Four of these gears drive the propellers of each toy quadcopter, 400,000 a year, at up to 6,000 rpm and 6.7 mN·m, in open pods where dust gets in. Measured up from the head of the steel rotor shaft, on which the gear seats, the shaft has a 2.2 mm knurl for 3.2 mm and is 1.96 mm across above it; the gear is pressed on from above. Its partner is an 11-tooth nylon pinion of module 0.3, 20° and profile shift +0.35, 11.25 mm away and spanning 0.5 to 3.5 mm. A 4 mm bronze bush begins at 4.0 mm: the shaft must have 0.4 mm of end play under it, and the gear takes 0.6 N of thrust against it. The pod's floor comes up to 0.3 mm outside a radius of 10.5 mm.

Acetal slides well on bronze and on another plastic without grease, and moulding gives finished teeth.

The centres give 2 × 11.25 / 0.3 − 11 = 64 teeth. A shift of −0.35 balances the pinion's, so the centres stay standard. The tip circle is 19.6 mm. The tooth force is 6.7 / 9.6 = 0.70 N. The teeth are thinned by 0.07 mm for backlash.

The face is 2.2 mm, from 0.7 to 2.9 mm. When thrust lifts it by 0.4 mm it ends at 3.3 mm, still within the pinion. The hub is 3.6 mm long, which leaves the 0.4 mm of end play, and 4.6 mm across, so it covers the bush's whole end.

A 2.17 mm bore grips the knurl, with a 0.25 mm chamfer below to start it. Rim and web are close in thickness, about 1.1 and 0.9 mm, so that the gear cools evenly and stays round. Six 3 mm holes pierce the web.

The part in CadQuery (millimetres):

```python
"""Main gear. Its seat on the shaft's head is at z = -10.4, and z points up."""

import math
import cadquery as cq

DRAFT = 0.6  # degrees, on the hub
MODULE = 0.3
GEAR_TEETH = 64
SHIFT = 0.35
GEAR_THINNING = 0.07
GEAR_Z, GEAR_FACE, GEAR_WEB, GEAR_RIM_R = -9.7, 2.2, 0.9, 8
GEAR_HUB, GEAR_HUB_Z = 4.6, (-10.4, -6.8)
GEAR_HOLES, GEAR_HOLE_R, GEAR_HOLE = 6, 5.2, 3
KNURL = 2.2
GEAR_PRESS = 0.03


def tan(degrees):
    return math.tan(math.radians(degrees))


def polar(radius, degrees):
    return radius * math.cos(math.radians(degrees)), radius * math.sin(math.radians(degrees))


def post(at, root, tip, d, draft=DRAFT):
    """A boss or a cored hole along z, d across at its tip and wider toward its root."""
    way = 1 if tip > root else -1
    height = abs(tip - root)
    return cq.Workplane(
        obj=cq.Solid.makeCone(d / 2 + height * tan(draft), d / 2, height, cq.Vector(*at, root), cq.Vector(0, 0, way))
    )


def gear_outline(plane, teeth, shift, thinning):
    """Involute teeth of 20 degrees; one tooth points along +x."""
    pitch = MODULE * teeth / 2
    base, root, tip = pitch * math.cos(math.radians(20)), pitch - MODULE * (1.35 - shift), pitch + MODULE * (0.95 + shift)

    def involute(r):
        a = math.acos(base / r)
        return math.degrees(math.tan(a) - a)

    def half(r):
        thickness = MODULE * (math.pi / 2 + 2 * shift * tan(20)) - thinning
        return math.degrees(thickness / (2 * pitch)) + involute(pitch) - involute(r)

    middle = (root + tip) / 2
    outline = plane.moveTo(*polar(root, half(root) - 360 / teeth))
    for k in range(teeth):
        at = 360 * k / teeth
        outline = (
            outline.lineTo(*polar(root, at - half(root)))
            .threePointArc(polar(middle, at - half(middle)), polar(tip, at - half(tip)))
            .lineTo(*polar(tip, at + half(tip)))
            .threePointArc(polar(middle, at + half(middle)), polar(root, at + half(root)))
        )
    return outline.close()


middle = GEAR_Z + GEAR_FACE / 2
gear = gear_outline(cq.Workplane("XY", origin=(0, 0, GEAR_Z)), GEAR_TEETH, -SHIFT, GEAR_THINNING).extrude(GEAR_FACE)
for way in (1, -1):
    gear = gear.cut(post((0, 0), middle + way * GEAR_FACE, middle + way * GEAR_WEB / 2, 2 * GEAR_RIM_R, 3))
for end in GEAR_HUB_Z:
    gear = gear.union(post((0, 0), middle, end, GEAR_HUB))
gear = (
    gear.copyWorkplane(cq.Workplane("XY", origin=(0, 0, GEAR_HUB_Z[1])))
    .polarArray(GEAR_HOLE_R, 0, 360, GEAR_HOLES)
    .hole(GEAR_HOLE)
    .pushPoints([(0, 0)])
    .hole(KNURL - GEAR_PRESS)
)
gear = gear.faces("<Z").edges(cq.selectors.RadiusNthSelector(0)).chamfer(0.25)

result = gear
```
